A soldering iron must give way by 6 mm along its own axis when its tip meets a board. This bracket carries the ball slide for that. Datum: the tip; z up the iron's axis, y to the rear.

- Slide rail: 9 wide, z 50 to 105, back face at y 22, M3 screws at z 57.5 and 97.5. The block's front face is at y 12.
- The iron's holder has two ears at x 11 to 19, y 12 to 21. At rest they lie at z 60 to 65 and 76 to 81, and they rise 6. Both ends of that travel need a stop.
- A 3 mm pin, 32 long, runs up through the upper ear at (15, 17), from z 71. A spring round it presses the upper ear down from z 98 with 2 to 6 N.
- Behind the iron is an arc plate, 6 thick, rear face at y 20, from radius 106 to 130 round the tip, with a 4.5 slot of radius 118. The tilt is set there.

A crash can push the tip with 125 N. Hot, with flux fumes; 300 a year.

Rail, pin and stops must agree within one small piece, so it is milled from 6061-T6 and anodised; rail seat and threads come in one set-up.

The plate behind the rail is 6 thick. Above the rail it gains 2, to meet the arc at y 20. Two M4 bolts, 10 apart on the 118 radius, fix the tilt in the slot and keep the bracket from turning on one bolt.

Two lugs, 5 thick, stand beside the rail at z 71 and 98. The lower one sits between the holder's ears and is both stops: the upper ear rests on it, and the lower ear meets it after 6. The upper lug backs the spring. The pin's hole is reamed through both lugs in line, 2.98 for a press fit.

In a crash from front or rear, the bolt row sees 125 × 118 / 173 = 85 MPa, about a third of the alloy's yield.

The part in build123d (millimetres):

```python
"""Iron bracket. Carries the ball slide on which the iron floats; two lugs at its side hold the spring's pin, and the lower one is both stops."""

import math
from build123d import *

UP = (0, 0, 1)
BACK = (0, 1, 0)
CUT = Mode.SUBTRACT
CLEAR = {3: 3.4, 4: 4.5, 5: 5.5, 6: 6.6, 8: 9}
TIGHT = 0.02


def grid(xs, ys):
    return [(x, y) for x in xs for y in ys]


def pair(half, middle=0):
    return middle - half, middle + half


def on_y(y, points):
    return [(x, y, z) for x, z in points]


ARC_R = 118
ARC_Y = (14, 20)
IRON_BOLTS, CAMERA_BOLTS = (grid(pair(x), [math.sqrt(ARC_R ** 2 - x ** 2)]) for x in (5, 8.5))
FLOAT_PIN = (15, 17)
LUG_X = (11, 19)
LUG_Z = (71, 98)
LUG_T = 5
FLOAT_FLOOR = 22
FLOAT_BACK = 28
FLOAT_RAIL_Z = (50, 105)
FLOAT_RAIL_HOLES = grid([0], pair(20, sum(FLOAT_RAIL_Z) / 2))
FLOAT_FACE = FLOAT_FLOOR - 10


def outline(points):
    """A face through (x, y) or (x, y, corner radius)."""
    corners = []
    for before, here, after in zip(points[-1:] + points[:-1], points, points[1:] + points[:1]):
        p, r = Vector(*here[:2]), here[2] if len(here) > 2 else 0
        u, v = (Vector(*before[:2]) - p).normalized(), (Vector(*after[:2]) - p).normalized()
        half = math.radians(u.get_angle(v)) / 2
        corners.append([p + u * (r / math.tan(half)), p + (u + v).normalized() * (r / math.sin(half) - r), p + v * (r / math.tan(half))] if r else [p])
    edges = []
    for here, after in zip(corners, corners[1:] + corners[:1]):
        if len(here) == 3:
            edges.append(Edge.make_three_point_arc(*here))
        if (after[0] - here[-1]).length > 1e-6:
            edges.append(Edge.make_line(here[-1], after[0]))
    return Face(Wire(edges))


def rectangle(us, vs, r=0):
    return [(us[0], vs[0], r), (us[1], vs[0], r), (us[1], vs[1], r), (us[0], vs[1], r)]


def prism(axis, span, *outlines, mode=Mode.ADD):
    """Extrudes outlines along an axis: (y, z) along X, (x, z) along Y, (x, y) along Z."""
    low, high = sorted(span)
    plane = {"X": Plane.YZ.offset(low), "Y": Plane.XZ.offset(-high), "Z": Plane.XY.offset(low)}[axis]
    extrude([plane * outline(o) for o in outlines], amount=high - low, dir=plane.z_dir, mode=mode)


def block(xs, ys, zs, r=0, mode=Mode.ADD):
    prism("Z", zs, rectangle(xs, ys, r), mode=mode)


def facing(point, way):
    return Plane(point, z_dir=way).location


def rod(points, way, d, length, mode=Mode.ADD):
    with Locations(*[facing(p, way) for p in points]):
        Cylinder(d / 2, length, align=(Align.CENTER, Align.CENTER, Align.MIN), mode=mode)


def drill(points, way, d, depth):
    rod(points, way, d, depth, CUT)


(near, far), (low, high), top = LUG_X, FLOAT_RAIL_Z, ARC_R + 8
crown = [(far, high + 1), (near, top), (-near, top)]
with BuildPart() as part:
    prism("Y", (FLOAT_FLOOR, FLOAT_BACK), [(-near, low), (near, low), (far, LUG_Z[0] - 3), *crown])
    prism("Y", (ARC_Y[1], FLOAT_FLOOR), [(-near, high + 0.5), (near, high + 0.5, 5.5), (near, LUG_Z[1]), (far, LUG_Z[1]), *crown])
    for z in LUG_Z:
        block(LUG_X, (FLOAT_FACE + 0.5, FLOAT_FLOOR), (z, z + LUG_T))
    drill([(*FLOAT_PIN, LUG_Z[0])], UP, 3 - TIGHT, LUG_Z[1] + LUG_T - LUG_Z[0])
    drill(on_y(FLOAT_FLOOR, FLOAT_RAIL_HOLES), BACK, 3, FLOAT_BACK - FLOAT_FLOOR)
    drill(on_y(ARC_Y[1], IRON_BOLTS), BACK, CLEAR[4], FLOAT_BACK - ARC_Y[1])

result = part.part
```
